A robot's wrist reducer is clamped to the inside of an aluminium cheek by twelve M10 screws of grade 10.9, tightened to 40 kN each. Something has to line the two up and keep the screws from crushing the aluminium. Yearly need: 1,000.

Start at the reducer's output face and count outwards. The output has a 56 mm bore, 4.5 deep, and twelve M10 threads on a 78 circle. Behind that bore turns the reducer's input shaft, its end 5 below the face. The cheek is 9 thick there, with a matching 56 bore and clearance holes. Outside it is a recess, 98 across and 14 deep, for your part and the screw heads. A pulley hub 46 across turns through the middle. The joint passes up to 1,500 N m, and the reducer alone locates the swinging head, so it must sit true.

Under bare M10 heads the aluminium would see 40 kN / 106 mm² = 377 MPa and yield. A steel flange under all twelve heads spreads the 480 kN over about 3,400 mm², or 141 MPa on average. It is 96 mm across and 4 mm thick.

The same piece does the centring. A spigot of 55.98 mm runs 13 mm inwards: 9 through the cheek and 4 into the reducer's bore, 1 mm short of the input shaft that turns behind it. One turned diameter fits both bores, so they are in line to within the fit.

The hole through it is 48 mm, which clears the turning hub by 1 mm all round and leaves the spigot a 4 mm wall.

It's turned from C45 and drilled with twelve 11 mm holes. The spigot carries no torque: at a friction of 0.15 the clamped faces hold 480 × 0.15 × 0.039 = 2.8 kN m.

The model, in OpenSCAD:

```openscad
/*
Centring ring.

z runs outwards from the wrist's centre: the reducer's output face lies at z = 105, and the recess's floor at z = 114.
CHEEK_SEAT counts the other way, so it is negative.
*/

$fn = 192;

function ring(d, count, start = 0) =
    [for (k = [0 : count - 1]) d / 2 * [cos(start + 360 * k / count), sin(start + 360 * k / count)]];

CHAMFER = 0.5;
THICK_WASHER = 4;
WR_INPUT = 56;
WR_TAPPED = ring(78, 12, 7.5);
CHEEK = 105;
CHEEK_SEAT = -114;

spigot_d = WR_INPUT - 0.02;
flange_d = 96;
bore_d = 48;
hole_d = 11;
bottom = CHEEK - 4;
seat = -CHEEK_SEAT;
top = seat + THICK_WASHER;
eps = 0.1;

module turned() {
    rotate_extrude()
        polygon([
            // outside
            [spigot_d / 2 - CHAMFER, bottom],
            [spigot_d / 2, bottom + CHAMFER],
            [spigot_d / 2, seat],
            [flange_d / 2 - CHAMFER, seat],
            [flange_d / 2, seat + CHAMFER],
            [flange_d / 2, top - CHAMFER],
            [flange_d / 2 - CHAMFER, top],
            // bore
            [bore_d / 2 + CHAMFER, top],
            [bore_d / 2, top - CHAMFER],
            [bore_d / 2, bottom + CHAMFER],
            [bore_d / 2 + CHAMFER, bottom]
        ]);
}

// centres the reducer in the cheek, and spreads the load of 12 screws of grade 10.9, at 40 kN each
module centring_ring() {
    difference() {
        turned();
        for (p = WR_TAPPED)
            translate([p[0], p[1], seat - eps])
                cylinder(d = hole_d, h = THICK_WASHER + 2 * eps);
    }
}

centring_ring();
```
